A mower senses rain by the current through a water film between two bare metal contacts, which stand in a shallow well in its plastic cover. Design the contact. Sizes in mm, from the well's floor.

- Two holes, 14 apart, each 2.95 across and 7 long through floor and boss.
- A turning dial's edge passes 9.5 from each hole's centre; the well's wall is 8 away on the other side.
- A wire is joined to the contact under the boss, inside the dry housing.
- Always wet or dirty outside. People touch it and wipe it clean, and it must not pull out or let water pass.
- 80,000 a year.

Bare metal that carries a small current in rainwater must not rust, so I use stainless 304. The shape is a plain headed pin, and cold heading makes it from wire with hardly any waste.

The head is 6 mm across and 2 mm high. That leaves 8 mm between the two heads, so a single small drop doesn't bridge them, and 6.5 mm to the dial. Its shoulder covers the hole's edge by 1.5 mm all round, and its chamfered rim doesn't catch a cloth.

The shank is 3 mm across in a 2.95 mm hole, a press of 0.05 mm. That alone doesn't surely hold or seal: a moulded hole can come out 0.05 mm wider, which leaves no press at all, and the plastic slackens with time. So each pin gets a thin ring of two-part epoxy round the top 2 mm of its shank before it is pressed home. The hole's edge pushes the epoxy up under the shoulder, where it bonds the pin and seals the hole. What comes out round the head is wiped off, since the metal there must stay bare, and the epoxy sets before the wire is joined. The shank is 13 mm long: 7 mm in the plastic and 6 mm below for the wire. Its end is chamfered to start it in the hole.

The part in OpenSCAD (millimetres):

```openscad
// Rain electrode.

$fn = 96;

rain_pin = [[0, 2], [2.6, 2], [3, 1.6], [3, 0], [1.5, 0], [1.5, -12.6], [1.1, -13], [0, -13]];  // pressed in with epoxy under the head

rotate_extrude()
    polygon(rain_pin);
```
